A spectacle rim is split at its outer side and drawn shut by a screw; this is the half above the split. Measure from the wire's outer face at the split. The wire is 2.2 mm deep from front to back and 1 mm wide, and ends 0.2 mm above the split. From 0.7 mm up it curves inward on a 6 mm radius. The lens starts 1 mm inside the datum.

An M1.4 x 0.3 screw comes up from below, 1.2 mm outside the datum, and reaches 2.6 mm above the split. It pulls with an estimated 90 N. The end piece that carries the temple is brazed to a flat 0.5 mm in front of the wire, and brings 137 N·mm of twist about the outward axis. We use 100,000 a year.

Both the rim's pull and the temple's twist pass through this block, so its braze to the wire matters most. I cut it from drawn nickel silver bar and mill a groove that holds the wire on three sides. Two 0.45 mm cheeks reach 0.9 mm along the wire, just short of the lens. With the floor, that makes about 9 mm² of joint. The groove is 2.3 mm wide, which gives the filler 0.05 mm a side. At 2.2 mm, the same as the wire, the wire might not go in and the cheeks would have no gap for filler: only the floor's 5 mm² would be sure.

The wire curves away above the split, so the groove's floor leans 7° and starts 0.13 mm deep. A straight cut then follows the bend within a brazing gap. Beside the thread it leaves 0.37 mm of wall at the split, and there is 0.5 mm on the outer side.

The block is 2.6 mm high, which uses the whole screw: more than eight pitches. Its front face is the flat on which the end piece is brazed, and its lower face is the stop for the other half.

The model, in FreeCAD:

```python
"""Upper lock. Its groove cradles the wire on three sides."""

import FreeCAD as App
import Part
from FreeCAD import Vector

RIM_DEPTH = 2.2
LOCK_W = 2.4
LOCK_LIP = 0.9
LOCK_R = 0.45
UPPER_LOCK_H = 2.6
LOCK_CHEEK = 0.5  # beside the wire; the lower half has none in front, so no filler reaches it from the end piece
CRADLE_LEAN, CRADLE_SINK = 7, 0.13  # the groove's floor leans into the rim's corner, within a brazing gap
CRADLE_GAP = 0.05  # for filler, on each side of the wire; it comes off the cheeks
RIM_SCREW = (1.4, 0.3, 4, 2, 0.6, 0.1)  # M1.4

cradle_w = RIM_DEPTH + 2 * CRADLE_GAP
cradle = Part.makeBox(
    LOCK_W, cradle_w, 3 * UPPER_LOCK_H, Vector(-LOCK_W, -cradle_w / 2, -1.5 * UPPER_LOCK_H)
)
cradle.rotate(Vector(0, 0, 0), Vector(0, 1, 0), -CRADLE_LEAN)
cradle.translate(Vector(CRADLE_SINK, 0, 0))

lock_d = RIM_DEPTH + 2 * LOCK_CHEEK
lock = Part.makeBox(LOCK_W + LOCK_LIP, lock_d, UPPER_LOCK_H, Vector(-LOCK_LIP, -lock_d / 2, 0))
upright = [e for e in lock.Edges if abs(e.tangentAt(e.FirstParameter).z) > 0.99]
lock = lock.makeFillet(LOCK_R, upright)
lock = lock.cut(Part.makeCylinder(RIM_SCREW[0] / 2, UPPER_LOCK_H, Vector(LOCK_W / 2, 0, 0)))
lock = lock.cut(cradle)

result = lock
Part.show(result)
```
